Please design the lid of a greased worm-gear case. It also holds one end of the drum shaft. Datum: the shaft's axis and the case's outer face, outward positive.

The case is bored to 34 mm. Three M2.5 threads lie on a radius of 20 mm, at 10°, 170° and 270° seen from outside. A 6 × 13 × 5 bearing is pressed on the shaft and must sit from 1.5 to 6.5, where the shaft ends too. Its outer ring slides in your seat, and a spring washer at the far end holds it outward with 15 N. That position sets the worm wheel, whose 12 mm hub reaches out to 1.0. Outside you have 10 mm over the shaft. Beside it, towards 0°, a post of the housing 6.8 mm across runs past, parallel to the case's face and square to the 0° line. The post's axis lies 12 mm from the shaft's and 10 mm out.

The bearing loads the lid with up to 90 N across the axis. The grease must stay in. 500 a year.

Everything that matters here is round and on one axis, so the lid is turned from 6061, then drilled and anodised. A spigot of 33.98 mm, 2 mm deep, centres it in the 34 mm case. The screws then only clamp, through 2.7 mm holes.

The bearing's seat is 13.01 mm, a sliding fit, and ends on a ledge at 6.5 mm. The washer's 15 N hold the outer ring against that ledge, and so the wheel lines up with the worm without shims. Inside the ledge a recess 0.6 mm deep keeps the shaft's end and the inner ring from rubbing.

The pot round the bearing is 18 mm across and closed by a 1.2 mm end, so no grease gets out along the shaft. It stands 8.3 mm high, and its bevelled edge clears the housing's post by 0.3 mm. The flange is 46 mm wide and 2.5 mm thick, thinned to 1.3 mm over the wheel.

CAD program (CadQuery, mm):

```python
"""Gear cap."""

import math
import cadquery as cq

DRUM_X, DRUM_Z = 23, 187
CAP_SCREW_R, CAP_SCREW_ANGLES = 20, (-10, 90, 190)
DRUM_SEAT = 13.01
SCREW_HOLE = 2.7
GEAR_CAP = [(15, -2), (16.6, -2), (16.99, -1.6), (16.99, 0), (23, 0), (23, 2.5), (9, 2.5), (9, 7.8), (8.5, 8.3), (0, 8.3), (0, 7.1), (5, 7.1), (5, 6.5), (DRUM_SEAT / 2, 6.5), (DRUM_SEAT / 2, 1.5), (6.8, 1.2), (15, 1.2)]


def cap_screws():
    return [(DRUM_X + CAP_SCREW_R * math.cos(math.radians(a)), DRUM_Z + CAP_SCREW_R * math.sin(math.radians(a))) for a in CAP_SCREW_ANGLES]


cap = (
    cq.Workplane("XZ")
    .polyline(GEAR_CAP)
    .close()
    .revolve(360, (0, 0, 0), (0, 1, 0))
    .copyWorkplane(cq.Workplane("XY", origin=(0, 0, 2.5)))
    .pushPoints([(x - DRUM_X, DRUM_Z - z) for x, z in cap_screws()])
    .hole(SCREW_HOLE)
)

result = cap
```
